The idler wheel of a rubber track needs an axle that stands still, slides to set the track's tension, and is then clamped.

From the wheel's middle plane, each side is the same:
- a 6800 bearing (10 mm bore, 12.9 mm over its inner ring), pressed in the wheel, with its outer face at 10.5 mm
- a plate from 14.3 to 17.1 mm, with a slot 7.2 mm wide and 26 mm long, whose ends are flat with corners of 2.1 mm radius
- on the plate's outside, the 6 mm thick eye of an M5 tension bolt, which must be clamped to the plate and pull the axle along

The axle must travel 18 mm in the slot and must not turn. The wheel is dropped on from one side, and a separate spacer may follow it. A jam loads the wheel with 366 N along the slot. Mud and water reach all of it; 200 a year are needed.

The load is light, so free-cutting stainless 303 will do: 183 N at each plate bends the 8 mm end at about 20 MPa, even with a thread inside it.

The axle stands on a fixed 12.8 mm collar at one side. The wheel drops over a 9.97 mm journal, and the other end steps down to 8 mm for a loose spacer. Collar and journal end 0.2 mm beyond the bearings, so clamping the axle never squeezes them.

Both ends are 8 mm across with flats 7 mm apart, which slide in the slots and stop the axle from turning. In a 26 mm slot that gives the 18 mm of travel.

Each end has an M5 thread 10.5 mm deep for a screw through the bolt's eye. The axle is 33.8 mm long and ends 0.2 mm below the plates' outer faces, so the screw presses the eye on the plate and not on the axle.

CAD program (build123d, mm):

```python
"""Idler axle."""

from build123d import *

HUB_W = 21
FRAME_W = 47.6
PLATE_T = 9.5
OUTER_Y = FRAME_W / 2
INNER_Y = OUTER_Y - PLATE_T
LEAD_IN = 0.3
THREADS = {2.5: (0.45, 2.05, 2.7), 3: (0.5, 2.5, 3.4), 4: (0.7, 3.3, 4.5), 5: (0.8, 4.2, 5.3), 12: (1, 11, 12.5)}
RUN_OUT = 2  # pitches of tap drill below a thread
B6800 = (10, 19, 5, 12.9)
END_PLAY = 0.2  # on each side of a floating ring
RECESS = (36.6, 12.7, 6.7)  # length, width, depth
AXLE_END_D = 8
AXLE_FLATS = 7
EYE_SEAT_Y = OUTER_Y - RECESS[2]
IDLER_AXLE_L = 2 * (EYE_SEAT_Y - 0.2)  # ends short of the eyes, so that they clamp the plates
IDLER_JOURNAL_D = B6800[0] - 0.03
IDLER_PLAY = 0.05  # between collar or spacer and its plate, until the axle screw closes it
IDLER_COLLAR_D = 12.8
IDLER_FLAT_Y = INNER_Y - IDLER_PLAY
IDLER_TAP_DEPTH = 10.5
IDLER_SHOULDER_Y = HUB_W / 2 + END_PLAY  # the screws clamp the axle, and the inner rings float between collar and spacer


def from_above(points, z):
    return [Location((x, y, z)) for x, y in points]


def from_below(points, z=0):
    return [Location((x, y, z), (180, 0, 0)) for x, y in points]


def tapped_hole(size, depth):
    pitch, core, _ = THREADS[size]
    CounterSinkHole(size / 2, size / 2 + 0.1, depth, 90)
    Hole(core / 2, depth + RUN_OUT * pitch)


def turned_section(steps):
    """Half section in the XZ plane, from (diameter, z) corners."""
    with BuildSketch(Plane.XZ) as section:
        Polygon(*[(d / 2, z) for d, z in steps], align=None)
    return section.sketch


def idler_axle_steps():
    """It stands on its collar in the housing; the wheel and then the spacer are dropped over it."""
    d, end, shoulder = IDLER_JOURNAL_D, IDLER_AXLE_L / 2, IDLER_SHOULDER_Y
    tip = [(AXLE_END_D, end - LEAD_IN), (AXLE_END_D - 2 * LEAD_IN, end), (0, end)]
    return [*[(size, -z) for size, z in reversed(tip)], (AXLE_END_D, -IDLER_FLAT_Y), (IDLER_COLLAR_D, -IDLER_FLAT_Y), (IDLER_COLLAR_D, -shoulder),
            (d, -shoulder), (d, shoulder - LEAD_IN), (d - 2 * LEAD_IN, shoulder), (AXLE_END_D, shoulder), *tip]


with BuildPart() as axle:
    revolve(turned_section(idler_axle_steps()), Axis.Z)
    with Locations(*[(0, i * (AXLE_FLATS + AXLE_END_D) / 2, j * (IDLER_FLAT_Y + PLATE_T / 2)) for i in (1, -1) for j in (1, -1)]):
        Box(AXLE_END_D, AXLE_END_D, PLATE_T, mode=Mode.SUBTRACT)
    with Locations(*from_above([(0, 0)], IDLER_AXLE_L / 2), *from_below([(0, 0)], -IDLER_AXLE_L / 2)):
        tapped_hole(5, IDLER_TAP_DEPTH)

result = axle.part
```
